This slider locks a fuse switch's covers as it leaves OFF, or blocks the hub if one is open. In mm: x right, z up from the hub's axis, y forward from the hood's face.

- Guides: y 0 to 3.3, z -35.6 to 20.8, open below and behind from x -12 to 6.
- Hub lobe: starts at x 2.5, y 0.2 to 7 (as does the lug), radius 9.6, pushes 4.5 mm right in 39° clockwise.
- Hub lug: radius 11.3, flat level at z -6.4 after 40°; with a cover open, stop it there against 10 N m. Hood anvil: top z -23.15, underside z -31.35, x 3.5 to 14, y 0 to 3.
- Hood block that stops the hub at ON: within x -6.6 to 1.5, z -15.6 to -7.6, y 0 to 3.
- Cover bar: notch x -11.3 to 0.7, floor z -43.9, y -12 to -8.7. An open cover stops it after 0.7 mm.
- Return spring: 5 wide, 17 long, z 18.1, y 2.6, ending at x 6.
- OFF flag: visible left of x -10.3, up to y 12.4.

10,000 a year; V-0.

The lobe pushes about 4.5 mm, but an open cover stops the bar after 0.7. So the slider has a head that follows the hub and a foot that follows the bar, joined by a leaf. Injection moulding in glass-filled PA6 V0 makes all three in one piece.

The leaf is the left edge of the 2.9 mm plate, 47 mm long. It bends in an S, most at its ends, so it is 4 mm wide there and 2.1 in the middle. Bent by 4.5 - 0.7 = 3.8 mm, I estimate that it pulls with 26 N when moist (6 GPa) and 41 N when dry (9.5 GPa).

The foot's shoulder stands at z -6. If the bar is free it moves aside and clears the lug by 0.4 mm. If not, it stops the lug and passes the force to the anvil. The plate's edge alone would take 10 N m / 7.9 mm = 1.27 kN on about 3 × 2.9 mm, or 145 MPa. Moist, this PA6 breaks at about 110 MPa, so that edge would be overloaded by a third. A rib therefore carries the shoulder forward to y 6.8, bevelled at the right to clear the cap by 0.3 mm. It adds 7.5 mm², which makes 15.9 mm² in all, and the force is then 10 N m / 7.7 mm = 1.3 kN, or 82 MPa. That needs a test.

The rib must stand on the anvil too, which ends at y 3. I ask the hood's designer to bring the anvil forward to y 6.8 between x 3.5 and 11, where it clears the cap. The 82 MPa holds only with that.

A hollow peg reaches back into the bar. The flag stands on the head and so follows the hub.

The part in build123d (millimetres):

```python
"""Lock slider. Its tab stands at the left of the window only when the hub, and so every contact, is at OFF.

Its left edge is a leaf, by which the head takes the foot along. If the bar is blocked the leaf gives, and the foot's shoulder stays under the hub's lug.

x and z are the brief's, but y runs backward here, from an origin 63 behind the hood's face."""

from math import cos, radians, sin, sqrt
from build123d import *

Y = Vector(0, 1, 0)
ADD, CUT = Mode.ADD, Mode.SUBTRACT
DRAFT = 0.6
FACE = -72
MECH_RIGHT = 16
HOOD_FRONT = -63
HUB_D = 13
LOCK_TRAVEL, SLIDER_Y, LOBE_Y = 4.5, (-66.1, -63.2), -70
LOBE_R, LOBE_NOSE, LOBE_ANGLE = 9.6, 1.4, 82
TAB_R, TAB_T, TAB_HALF = 14.5, 2.8, 5
SLIDER, LOCK_PEG = (-19.5, 9, -35.5, 15.3), (-11.3, 0.7, -43.85, -33)
SHOULDER = [(SLIDER[1], -6), (5.7, -6), (2, -10.6), (2, -16), (-15, -16)]
ANVIL_Z = (-31.5, -23)
RIB_X, RIB_BEVEL = (SHOULDER[1][0], 8.5), [(8.6, SLIDER_Y[0] - 0.1), (8.6, LOBE_Y), (6.7, LOBE_Y)]  # the bevel in x and y
LEAF_SLIT = [(-15.5, 16), (-17.4, -8), (-15.5, -31), (-14.3, -31), (-14.3, 16)]
LOCK_SPRING_AT = (-11, HOOD_FRONT - 2.6, SLIDER[3] + 2.8)
EAR_TOP = LOCK_SPRING_AT[2] + 2.6
LOCK_BAR = (-57, -51, -45.3, -41.5)
SLOT_R = 20


def polar(r, angle):
    return r * cos(radians(angle)), r * sin(radians(angle))


LOBE_AT = polar(LOBE_R - LOBE_NOSE, LOBE_ANGLE)
FINGER = (LOBE_AT[0] + LOBE_NOSE, sqrt(LOBE_R**2 - (LOBE_AT[0] + LOBE_NOSE + LOCK_TRAVEL) ** 2))


def front(y):
    """A sketch plane whose axes are x and z."""
    return Plane.XZ.offset(-y)


def pull(way, mode=ADD, draft=DRAFT):
    """Extrudes the last sketch by a vector, its walls drawn in by the draft."""
    bodies = []
    for body in extrude(amount=way.length, dir=way.normalized(), mode=Mode.PRIVATE).solids():
        root, *walls, _ = body.faces().sort_by(Axis((0, 0, 0), way))
        bodies.append(body.draft(walls, Plane(root.center(), z_dir=way), draft) if draft else body)
    add(bodies, mode=mode)


def rect(u0, u1, v0, v1, r=0, mode=ADD):
    with Locations(((u0 + u1) / 2, (v0 + v1) / 2)):
        RectangleRounded(abs(u1 - u0), abs(v1 - v0), r, mode=mode) if r else Rectangle(abs(u1 - u0), abs(v1 - v0), mode=mode)


def discs(d, *places, mode=ADD):
    with Locations(*places or [(0, 0)]):
        Circle(d / 2, mode=mode)


def outline(points, r=0, mode=ADD):
    with BuildSketch() as shape:
        area = sum(a[0] * b[1] - a[1] * b[0] for a, b in zip(points, points[1:] + points[:1]))
        Polygon(*(points if area > 0 else points[::-1]), align=None)
        if r:
            fillet(shape.vertices(), r)
    add(shape.sketch, mode=mode)


def tab(room=0):
    """The lock tab's outline, an arc about the hub; with room, its window."""
    with BuildSketch(mode=Mode.PRIVATE) as shape:
        discs(2 * (TAB_R + room))
        rect(-2 * TAB_R, -4, -TAB_HALF - room, TAB_HALF + room, mode=Mode.INTERSECT)
        if not room:
            discs(2 * SLOT_R, (SLOT_R + TAB_T - TAB_R, 0), mode=CUT)
            fillet(shape.vertices(), 0.9)
    return shape.sketch


x, z, left, right = *FINGER, TAB_T - TAB_R - 0.5, HUB_D / 2 + 0.4
finger = [(x, LOBE_R + 2.5), (x, z), (x + 2.1, z - 1.4), (right, z - 1.4), (right, LOBE_R + 2.5)]
with BuildPart() as slider:
    with BuildSketch(front(SLIDER_Y[1])):  # plate
        rect(*SLIDER, 1)
        rect(SLIDER[0], LOCK_SPRING_AT[0], 0, EAR_TOP, 0.5)
        rect(*LOCK_PEG)
        outline([*SHOULDER, (SHOULDER[-1][0], 1 - TAB_HALF), (left, 1 - TAB_HALF), (left, TAB_HALF + 2), (left + 2, LOBE_R + 0.4), (SLIDER[1], LOBE_R + 0.4)], mode=CUT)
        outline(LEAF_SLIT, 0.5, CUT)
        rect(LOCK_PEG[0] + 2, MECH_RIGHT, *ANVIL_Z, 2, CUT)
        outline(finger)
        add(tab())
    pull(Y * (SLIDER_Y[0] - SLIDER_Y[1]), draft=0)
    with BuildSketch(front(SLIDER_Y[0])):  # the hub's lobe bears here
        outline(finger)
    pull(Y * (LOBE_Y + 0.2 - SLIDER_Y[0]))
    with BuildSketch(front(SLIDER_Y[0])):  # a rib carries the shoulder forward under the hub's lug, to stand on the anvil once the hood's reaches as far
        rect(*RIB_X, ANVIL_Z[1], SHOULDER[0][1])
    pull(Y * (LOBE_Y + 0.2 - SLIDER_Y[0]))
    with BuildSketch(Plane.XY.offset(ANVIL_Z[1] - 0.5)):  # its bevel clears the cap
        outline(RIB_BEVEL)
    extrude(amount=SHOULDER[0][1] - ANVIL_Z[1] + 1, mode=CUT)
    with BuildSketch(front(SLIDER_Y[0])):  # the return spring bears here
        rect(LOCK_SPRING_AT[0] - 2, LOCK_SPRING_AT[0], SLIDER[3] + 0.5, EAR_TOP - 0.5)
    pull(Y * -2, draft=0)
    with BuildSketch(front(SLIDER_Y[0])):
        add(tab())
    pull(Y * (FACE - 3 - SLIDER_Y[0]))
    with BuildSketch(front(SLIDER_Y[1])):  # a hollow peg drives the bar
        rect(*LOCK_PEG)
    pull(Y * (LOCK_BAR[1] - SLIDER_Y[1]))
    with BuildSketch(front(SLIDER_Y[0])):
        rect(*LOCK_PEG)
        offset(amount=-2.4, kind=Kind.INTERSECTION)
    pull(Y * (LOCK_BAR[1] - SLIDER_Y[0]), CUT, -DRAFT)

result = slider.part
```
